This part carries the fixed half of an optical encoder on the encoder's own spindle, at about 100 °C, and shields it from a motor brake. Depths count rearward from the motor's bracket. A 60 mm bearing boss projects 10.4 mm and must not be touched, as the shaft grows with heat. Two bearings, 8 x 16 x 5 mm, lie at 12 to 17 and 19 to 24 mm, with a 0.9 mm wave washer ahead of the second. The 46 mm code disc turns at 26.9 to 27.9 mm; a TO-46 lamp stands with its flange at 20 mm, on a 19 mm radius, and shines on a chip on a 66 mm board at 30 mm. A flat spring at 8 mm, on a 38.5 mm radius, stops rotation at two points. The cover leaves 44 mm of radius; 3,000 a year are needed.

Posts, pins, lamp tube and two bearing seats in one piece call for a moulding. PPS with 40% glass stays stiff at 100 °C and conducts little heat.

A bell of 31 mm radius goes over the boss with 1 mm of play, and the deck stays 1.6 mm behind it, so nothing touches as the shaft grows. The deck, 2.4 mm thick, separates the disc from the brake's heat and dust.

Moulding alone will not hold a bearing fit, so both seats are moulded with stock and bored to 16.02 mm. A lip between them locates the front ring, which is bonded, and backs the washer that pushes the rear ring.

Two 2 mm pins locate the board and three posts take its screws, so chip and lamp stay in line. The lamp's tube is slit to let its wires out. Two bosses outside the shell end at 8 mm and take the spring's screws.

The part in FreeCAD (millimetres):

```python
"""Encoder base. Rides on the spindle, carries lamp and board, and shuts the disc in: its deck is closed toward the brake. The seats are moulded with stock, and are drawn here as bored."""

import math
import FreeCAD as App
import Part
from FreeCAD import Vector

DRAFT = 1.5
LEAD_IN, SMALL_CHAMFER = 0.5, 0.3
BOSS_D = 60
BOARD_T = 1.6
BELL_FROM, BELL_PLAY, SHELL_R, SHELL_WALL, DECK, BOARD_SEAT = 1.5, 1, 33.5, 2.4, 12, 30
TETHER_R = 38.5
TETHER_EYE = 7
TETHER_START = 135
TETHER_BOSS_HOLE = 2.3
STANDOFF_L = 8
POST_START = 30
POST_R = 28.5
POST_HOLE = 1.8
BOARD_PIN = 2
SMALL_BEARING, BEARING_SPACE, SMALL_WAVE = (8, 16, 5), 2, (15.6, 12.8, 0.2, 0.9)  # 688, and the wave washer that preloads the pair
TRACK_R = 19
LAMP_SEAT = 20
LAMP_FLANGE = 5.4
LAMP_H = 5.2
LAMP_SLOT = 3.8
BEARINGS_L = 2 * SMALL_BEARING[2] + BEARING_SPACE
ORIGIN, Z = Vector(0, 0, 0), Vector(0, 0, 1)


def lean(depth, angle=DRAFT):
    return depth * math.tan(math.radians(angle))


def turned(point, angle):
    c, s = math.cos(math.radians(angle)), math.sin(math.radians(angle))
    return (point[0] * c - point[1] * s, point[0] * s + point[1] * c)


def circle_of(radius, count, start=0):
    return [turned((radius, 0), start + 360 * k / count) for k in range(count)]


def pair(x, y):
    return [(-x, y), (x, y)]


TETHER_SCREWS = circle_of(TETHER_R, 2, TETHER_START)  # where the flat spring, the tether, is screwed to this part
POSTS, BOARD_PINS = circle_of(POST_R, 3, POST_START), pair(*turned((POST_R, 0), -POST_START))


def half_section(*points, rounds=(), radius=1):
    """A face of (radius, z) points to revolve about z; rounds are the numbers of the points to round."""
    points = [Vector(r, 0, z) for r, z in points]
    corners = []
    for k, p in enumerate(points):
        if k not in rounds:
            corners.append((p,))
            continue
        u = (points[k - 1] - p).normalize()
        v = (points[(k + 1) % len(points)] - p).normalize()
        half = u.getAngle(v) / 2
        middle = (u + v).normalize() * (radius / math.sin(half) - radius)
        reach = radius / math.tan(half)
        corners.append((p + u * reach, p + middle, p + v * reach))
    edges = []
    for k, corner in enumerate(corners):
        if len(corner) == 3:
            edges.append(Part.Arc(*corner).toShape())
        edges.append(Part.LineSegment(corner[-1], corners[(k + 1) % len(corners)][0]).toShape())
    return Part.Face(Part.Wire(edges))


def tapered_bar(x_from, x_to, width, depth, taper):
    """A bar along x, its two long sides drafted."""
    low, high = width / 2, width / 2 - lean(depth, taper)
    section = Part.makePolygon([Vector(x_from, -low, 0), Vector(x_from, low, 0), Vector(x_from, high, depth),
                                Vector(x_from, -high, depth), Vector(x_from, -low, 0)])
    return Part.Face(section).extrude(Vector(x_to - x_from, 0, 0))


def tapered_sector(radius, depth, taper, start, angle):
    cone = Part.makeCone(radius, radius - lean(depth, taper), depth, ORIGIN, Z, angle)
    return cone.rotated(ORIGIN, Z, start)


def tapered_slot(length, width, depth, taper):
    """A drafted slot along x; length is between the centres of its ends."""
    bar = tapered_bar(-length / 2, length / 2, width, depth, taper)
    right = tapered_sector(width / 2, depth, taper, -90, 180).translated(Vector(length / 2, 0, 0))
    left = tapered_sector(width / 2, depth, taper, 90, 180).translated(Vector(-length / 2, 0, 0))
    return bar.multiFuse([right, left]).removeSplitter()


def tether_boss(width, depth, taper):
    """A drafted eye with an arm toward -x; the draft runs round the corners between them as small cones."""
    eye = TETHER_EYE / 2
    angle = math.degrees(math.asin(width / 2 / eye))
    x = -math.sqrt(eye ** 2 - (width / 2) ** 2)
    corners = [Vector(x, width / 2, 0), Vector(x, -width / 2, 0)]
    web = Part.Face(Part.makePolygon([ORIGIN, *corners, ORIGIN])).extrude(Vector(0, 0, depth))
    for corner in corners:
        web = web.cut(Part.makeCone(0, lean(2 * depth, taper), 2 * depth, corner))
    arm = tapered_bar(-(TETHER_R - SHELL_R + 1), x, width, depth, taper)
    head = tapered_sector(eye, depth, taper, 180 + angle, 360 - 2 * angle)
    return head.multiFuse([web, arm]).removeSplitter()


def placed(shape, radius, angle, z):
    return shape.translated(Vector(radius, 0, z)).rotated(ORIGIN, Z, angle)


LAMP_AT = (TRACK_R, 0)
SMALL_SEAT, SMALL_LIP = SMALL_BEARING[1] + 0.02, 13.4  # the front outer ring is bonded, the rear one slides
LIP_FROM, LIP_TO = DECK + SMALL_BEARING[2], DECK + BEARINGS_L - SMALL_BEARING[2] - SMALL_WAVE[3]
BELL_R = BOSS_D / 2 + BELL_PLAY
stock = 0

seat, lip, hub = SMALL_SEAT / 2 - stock, SMALL_LIP / 2, SMALL_SEAT / 2 + SHELL_WALL
floor, tube_end, rim = DECK + SHELL_WALL, DECK + BEARINGS_L, SHELL_R - lean(BOARD_SEAT - BELL_FROM, 0.8)
base = half_section((BELL_R + LEAD_IN, BELL_FROM), (SHELL_R, BELL_FROM), (rim, BOARD_SEAT), (rim - 2, BOARD_SEAT), (rim - 2.3, floor),
                    (hub + 0.2, floor), (hub, tube_end), (seat + SMALL_CHAMFER, tube_end), (seat, tube_end - SMALL_CHAMFER), (seat, LIP_TO),
                    (lip, LIP_TO), (lip, LIP_FROM), (seat, LIP_FROM), (seat, DECK + SMALL_CHAMFER), (seat + SMALL_CHAMFER, DECK),
                    (BELL_R - 0.12, DECK), (BELL_R, BELL_FROM + LEAD_IN), rounds=(4, 5, 15), radius=0.8).revolve(ORIGIN, Z, 360)

# bosses for the tether
boss = tether_boss(3, STANDOFF_L - BELL_FROM, 0.8)
base = base.multiFuse([placed(boss, TETHER_R, TETHER_START + turn, BELL_FROM) for turn in (0, 180)]).removeSplitter()
for x, y in TETHER_SCREWS:
    base = base.cut(Part.makeCylinder(TETHER_BOSS_HOLE / 2, 40, Vector(x, y, 0)))

# posts for the board's screws, and ribs for the pins that locate it
post = tapered_slot(1, 6, BOARD_SEAT - floor + 1, 0.8)
rib = tapered_slot(2.4, BOARD_PIN + 1, BOARD_SEAT - floor + 1, 0.8)
supports = [placed(post, POST_R + 0.5, POST_START + 120 * k, floor - 1) for k in range(3)]
supports += [placed(rib, POST_R + 1.2, math.degrees(math.atan2(y, x)), floor - 1) for x, y in BOARD_PINS]
base = base.multiFuse(supports).removeSplitter()
for x, y in BOARD_PINS:
    pin = Part.makeCylinder(BOARD_PIN / 2, BOARD_T, Vector(x, y, BOARD_SEAT))
    tip = Part.makeCone(BOARD_PIN / 2, BOARD_PIN / 2 - LEAD_IN, 2 * LEAD_IN, Vector(x, y, BOARD_SEAT + BOARD_T))
    base = base.multiFuse([pin, tip]).removeSplitter()
for x, y in POSTS:
    base = base.cut(Part.makeCone(1.6, 1.4, BOARD_SEAT - DECK - 5.5, Vector(x, y, DECK)))
for x, y in POSTS:
    base = base.cut(Part.makeCylinder(POST_HOLE / 2, 40, Vector(x, y, 0)))

# the lamp's tube, slit for its wires
base = base.fuse(Part.makeCone(4.2, 4, LAMP_SEAT + 2.5 - floor, Vector(*LAMP_AT, floor))).removeSplitter()
base = base.cut(Part.makeCylinder(LAMP_FLANGE / 2 + 0.05, LAMP_H, Vector(*LAMP_AT, LAMP_SEAT)))
slit = tapered_slot(5, LAMP_SLOT, tube_end - floor, -0.8)
base = base.cut(slit.translated(Vector(LAMP_AT[0] + 2.5, LAMP_AT[1], floor)))

result = base.removeSplitter()
Part.show(result)
```
